Needed: 800,000 gears a year for the open gear train of a solar toy car, pushed by hand on a plastic hexagon shaft 4 mm across flats. Each has 22 teeth of module 1; three in four mesh at 17 mm centres with a 12-tooth gear (profile shift +0.35, tip radius 7.2, root 5.1), and the fourth instead at 22 mm centres with a 22-tooth gear (shift +0.35, tip radius 12.3, root 10.1). From the plane where the mating teeth may begin, the small gear's own flange, 7.35 mm in radius, stands at 2.8 mm, with full teeth for the last 1.5 mm before it; this gear must keep the pair in line from the other side, seat between 6.6 and 7 mm round faces, and carry 40 mN m when the motor stalls, with as little friction as possible.

The two mating gears have a shift of +0.35, so this one takes −0.35 and the centres stay at 17 and 22 mm. Its tip radius of 11.65 leaves 0.25 mm over the roots of both.

A flange 1.1 mm thick and 11.4 mm in radius covers one side of the mesh. The small gear's flange covers the other. The teeth are 2.6 mm wide, which leaves them 0.2 mm from the small gear's flange.

At 40 mN m the tooth force is 40/11 = 3.6 N. The small gear's full teeth overlap these by 1.3 mm. A tooth is 2.25 mm high and 1.32 mm thick at its root. On that width the force, taken at the tip, bends it at 6 × 3.6 × 2.25/(1.3 × 1.32²) = 21 MPa. ABS yields at about 40 MPa, so it carries this.

Injection moulding gives teeth, flange and bore in one shot, parted between flange and teeth. Grooves from both faces thin the body to 1.9 mm or less between hub and rim, so that it shrinks evenly. The hexagon bore is 4.1 mm with three crush ribs: the flats drive, the ribs grip. A cone on the flange side leads the shaft in.

CAD program (build123d, mm):

```python
"""Pale gear. Flange on +z, teeth and hub on -z."""

import math
from build123d import *

SHAFT_AF = 4
GRIP, SLIP = 0.2, 0.1  # a push fit grips by crush ribs, which still spring when flattened, and is free between them; both on the diameter
RIB_R, RIB_L, RIB_RAMP = 0.3, 1.8, 0.4
PALE = (1, 22, -0.35, 11.65, 9.4)
FLANGE_T = 1.1
GEAR_HUB_D = 6.6
PALE_W, PALE_FLANGE_R, PALE_WEB = 2.6, 11.4, 0.8
PALE_GROOVE, PALE_SLOTS = (7, 8), (4.7, 5.8)  # radii
UP, DOWN = (Align.CENTER, Align.CENTER, Align.MIN), (Align.CENTER, Align.CENTER, Align.MAX)
SIDES = (-1, 1)


def polar(radius, angle):
    return radius * math.cos(math.radians(angle)), radius * math.sin(math.radians(angle))


def outline(*points):
    return Face(Wire.make_polygon(points))


def sector(inner, outer, start, end):
    middle = (start + end) / 2
    with BuildSketch() as ring:
        with BuildLine():
            ThreePointArc(polar(outer, start), polar(outer, middle), polar(outer, end))
            Line(polar(outer, end), polar(inner, end))
            ThreePointArc(polar(inner, end), polar(inner, middle), polar(inner, start))
            Line(polar(inner, start), polar(outer, start))
        make_face()
    return ring.face()


def hexagon(across_flats):
    with BuildSketch() as section:
        RegularPolygon(across_flats / 2, 6, major_radius=False)
    return section.face()


def turned(*points):
    """A solid of revolution about z from (radius, z) points."""
    return Solid.revolve(Plane.XZ * outline(*points), 360, Axis.Z)


def pips(width, count, length=RIB_L):
    """Round crush ribs along z, centred on z = 0, for the wall of a hole that takes something of this width."""
    pip = turned((0, -length / 2 - 2 * RIB_RAMP), (RIB_R, -length / 2), (RIB_R, length / 2), (0, length / 2 + 2 * RIB_RAMP))
    return [Rot(0, 0, 360 * k / count) * Pos(0, (width - GRIP) / 2 + RIB_R) * pip for k in range(count)]


def gripping_bore(section, width, reach):
    """The room of a hole that reaches both ways from z = 0, with three crush ribs there."""
    with BuildPart() as room:
        extrude(section, reach, both=True)
        add(pips(width, 3), mode=Mode.SUBTRACT)
    return room.part


def hex_bore(across_flats, reach):
    return gripping_bore(hexagon(across_flats + SLIP), across_flats, reach)


def half_tooth(gear, radius):
    """Half the angle that a 20 degree involute tooth takes up at a radius, after backlash."""
    module, count, shift = gear[:3]
    pressure = math.radians(20)
    rolled = math.acos(min(1, module * count / 2 * math.cos(pressure) / radius))
    thickness = math.pi / 2 + 2 * shift * math.tan(pressure) - 0.1
    return math.degrees(thickness / count + math.tan(pressure) - pressure - math.tan(rolled) + rolled)


def teeth(gear):
    """The outline of a spur gear with one tooth on +x."""
    module, count, _, tip, root = gear
    foot = max(root, module * count / 2 * math.cos(math.radians(20)))
    radii = (foot, (foot + tip) / 2, tip)
    edges = []
    for k in range(count):
        at = 360 * k / count
        rising, falling = ([polar(r, at + side * half_tooth(gear, r)) for r in radii] for side in SIDES)
        floor = [polar(root, at + half_tooth(gear, foot)), polar(root, at + 360 / count - half_tooth(gear, foot))]
        edges += [Edge.make_three_point_arc(*rising), Edge.make_line(rising[2], falling[2]), Edge.make_three_point_arc(*falling[::-1])]
        if foot > root + 0.05:
            edges += [Edge.make_line(falling[0], floor[0]), Edge.make_line(*floor), Edge.make_line(floor[1], polar(foot, at + 360 / count - half_tooth(gear, foot)))]
        else:
            edges.append(Edge.make_line(falling[0], polar(foot, at + 360 / count - half_tooth(gear, foot))))
    return Face(Wire(edges))


with BuildPart() as gear:
    Cylinder(PALE_FLANGE_R, FLANGE_T, align=UP)
    extrude(teeth(PALE), -PALE_W)
    with BuildSketch(Plane.XY.offset(-PALE_WEB)):
        Circle(PALE_GROOVE[1])
        Circle(GEAR_HUB_D / 2, mode=Mode.SUBTRACT)
    extrude(amount=-PALE_W, mode=Mode.SUBTRACT)
    with BuildSketch(Plane.XY.offset(FLANGE_T)):
        Circle(PALE_GROOVE[1] - 0.1)
        Circle(PALE_GROOVE[0] - 0.1, mode=Mode.SUBTRACT)
        with PolarLocations(0, 4):
            add(sector(*PALE_SLOTS, 12, 78))
    extrude(amount=0.1 - FLANGE_T, mode=Mode.SUBTRACT)
    add(hex_bore(SHAFT_AF, PALE_W), mode=Mode.SUBTRACT)
    with Locations((0, 0, FLANGE_T)):
        Cone(SHAFT_AF / 2 - 0.2, SHAFT_AF / 2 + 0.4, 0.6, align=DOWN, mode=Mode.SUBTRACT)

result = gear.part
```
